Each of the two small motors in a robot's wrist hangs in an opening of a cast wall and drives a belt outside it. Your part holds the motor and lets the fitter tension the belt. Each robot takes two, so 600 a year.

Datum is the motor axis; X is the direction of the belt. The motor has a 40 mm square flange 5 mm thick, a 30 mm pilot and four M4 × 10 screws on a 46 mm circle at 45°, put in from the motor's side. The opening is 52 mm high. The wall has M4 threads at X ±9, Y ±31 mm. The recess round it is 75 mm high, and its rear wall is 26 mm from the axis, with 11 mm corners. The pulley turns 6 mm above the wall. The belt pulls 22 N, three times that at peak; allow at least 1 mm of adjustment each way.

The pulley leaves 6 mm above the wall, so the plate is 5 mm thick and runs 1 mm clear. The motor's M4 × 10 screws pass its 5 mm flange and end flush in the plate's threads. In S235 that is enough for such a small belt pull; aluminium would give the same short threads less hold.

The plate is 46 × 74 mm. It bridges the 52 mm opening and rests on the wall above and below. Its 12 mm corners fit inside the recess's 11 mm ones.

Four slots, 7 × 4.5 mm along the belt, let the motor slide about 1.5 mm each way. The rear edge is 23 mm from the axis, so it still clears the recess wall at full travel. The outline and slots are laser-cut. The 30 mm pilot hole is bored and the threads are cut on the mill, because the pilot centres the motor.

The part in CadQuery (millimetres):

```python
"""Wrist motor plate."""

import cadquery as cq

CLEAR = {3: 3.4, 4: 4.5, 5: 5.5, 6: 6.6, 8: 9, 16: 18}
LEAD = 0.6  # lead-in of seats and spigots

WRIST_MOTOR_PILOT, WRIST_MOTOR_PCD, WRIST_MOTOR_SCREW = 30, 46, 4  # J5 and J6
MOTOR_PLATE, SLOT_L = (46, 74, 5, 12), 7  # width, height, thickness, corner
MOTOR_PLATE_SLOTS = [(-9, -31), (-9, 31), (9, -31), (9, 31)]

width, height, thick, corner = MOTOR_PLATE
plate = (
    cq.Workplane("XY")
    .box(width, height, thick, centered=(True, True, False))
    .edges("|Z")
    .fillet(corner)
    # to tension the belt
    .faces(">Z")
    .workplane(origin=(0, 0, thick))
    .pushPoints(MOTOR_PLATE_SLOTS)
    .slot2D(SLOT_L, CLEAR[4])
    .cutThruAll()
    # motor screws
    .faces(">Z")
    .workplane(origin=(0, 0, thick))
    .polarArray(WRIST_MOTOR_PCD / 2, 45, 360, 4)
    .hole(WRIST_MOTOR_SCREW)
    # pilot seat with its lead-in
    .faces(">Z")
    .workplane(origin=(0, 0, thick))
    .cskHole(WRIST_MOTOR_PILOT, WRIST_MOTOR_PILOT + 2 * LEAD, 90)
)

result = plate
```
